Where a robot's hollow forearm meets its gear case, a 70 mm drive tube passes through a ball bearing. Something must keep the bearing in its bore and the gear grease out of the forearm.

- Datum: the machined face round the bearing's bore. The bore is 100 mm; the bearing's outer ring ends 7 mm below the face and is about 5.5 mm wide radially.
- Four M6 threads, 12 deep, on a 120 mm circle in that face.
- The forearm's bore of 152 mm surrounds the space above the face.
- The tube turns at up to 1,620 rpm. A standard lip seal, 70 x 90 x 10, runs on it.
- Axial push on the bearing: 200 N.
- 400 a year.

One turned ring does three jobs: it holds the bearing, carries the lip seal and closes the bore.

Its spigot is 99.9 mm in diameter and 7 long, so it reaches the outer ring. A 136 mm flange, 6 thick, takes four M6 screws and stays 8 mm clear of the forearm's bore.

The seal sits in a 90 mm bore, 11 deep, against a 2 mm lip at the forearm end. The lip's 84 mm opening clears the tube by 7 mm a side. Grease could still creep round the outside, so the spigot has an O-ring groove with its floor at 97 mm: 1.5 mm for a 2 mm cord, 25% squeeze.

Only 3.5 mm of wall is left between groove and seal. I use C45, turned from tube and drilled; greased and enclosed, it needs no coating.

CAD program (FreeCAD, mm):

```python
"""Bearing retainer. The machined face round the bearing's bore lies at z = 283, and +z points into the forearm."""

import math
import FreeCAD as App
import Part
from FreeCAD import Vector

CLEAR = {3: 3.4, 4: 4.5, 5: 5.5, 6: 6.6, 8: 9, 10: 11, 12: 13.5, 16: 17.5}
EDGE = 0.5
EASY = 0.1
GROOVES = {1.5: (1.15, 2), 2: (1.5, 2.7), 3: (2.3, 4)}  # cord of an O-ring: depth and width of its groove, for 23 to 25% of squeeze


def polar(radius, angle):
    return radius * math.cos(math.radians(angle)), radius * math.sin(math.radians(angle))


def ring(radius, count, first=0):
    return [polar(radius, first + 360 * k / count) for k in range(count)]


def steps(start, *lands, bore=False):
    """The contour of a shaft or bore from lands (diameter, end), with each outer edge chamfered."""
    way, points = -1 if bore else 1, []
    for k, (d, end) in enumerate(lands):
        before, after = (min(EDGE, way * (d - lands[n][0]) / 4) if 0 <= n < len(lands) else EDGE for n in (k - 1, k + 1))
        points += [(d - 2 * way * before, start), (d, start + before)] if before > 0 else [(d, start)]
        points += [(d, end - after), (d - 2 * way * after, end)] if after > 0 else [(d, end)]
        start = end
    return points


def bores(start, *lands):
    return steps(start, *lands, bore=True)


def grooved(bore, cord, level, end, play=EASY):
    """The lands of a spigot that seals in that bore with an O-ring."""
    depth, width = GROOVES[cord]
    return (bore - play, level - width / 2), (bore - 2 * depth, level + width / 2), (bore - play, end)


ROLL_BEARING = dict(name="ball bearing 6013 C3", bore=65, outside=100, width=18)
RETAINER_SEAL = dict(name="FKM rubber lip seal", bore=70, outside=90, width=10)  # shuts the gear case off from the hollow forearm
CASE_FRONT = 290
ROLL_ROW, RETAINER_SEAT, RETAINER_TOP, RETAINER_HOLES = 258, CASE_FRONT - 7, CASE_FRONT - 1, ring(60, 4, 45)  # the roll bearing and the ring that holds it in
ROLL_ROW_END = ROLL_ROW + ROLL_BEARING["width"]
RETAINER_RING, RETAINER_LIP = (ROLL_ROW_END + RETAINER_SEAT) / 2, RETAINER_TOP - 2  # the retainer's O-ring, and the shoulder behind its lip seal

outside = steps(ROLL_ROW_END, *grooved(ROLL_BEARING["outside"], 2, RETAINER_RING, RETAINER_SEAT), (136, RETAINER_TOP))
inside = bores(ROLL_ROW_END, (RETAINER_SEAL["outside"], RETAINER_LIP), (84, RETAINER_TOP))


def turned(outside, inside):
    """Revolves the section between a piece's outer and inner contours."""
    points = [Vector(d / 2, 0, z) for d, z in outside + inside[::-1]]
    section = Part.Face(Part.makePolygon(points + points[:1]))
    return section.revolve(Vector(0, 0, 0), Vector(0, 0, 1), 360)


piece = turned(outside, inside)
holes = [Part.makeCylinder(CLEAR[6] / 2, RETAINER_TOP - RETAINER_SEAT + 2, Vector(x, y, RETAINER_SEAT - 1))
         for x, y in RETAINER_HOLES]

result = piece.cut(holes)
Part.show(result)
```
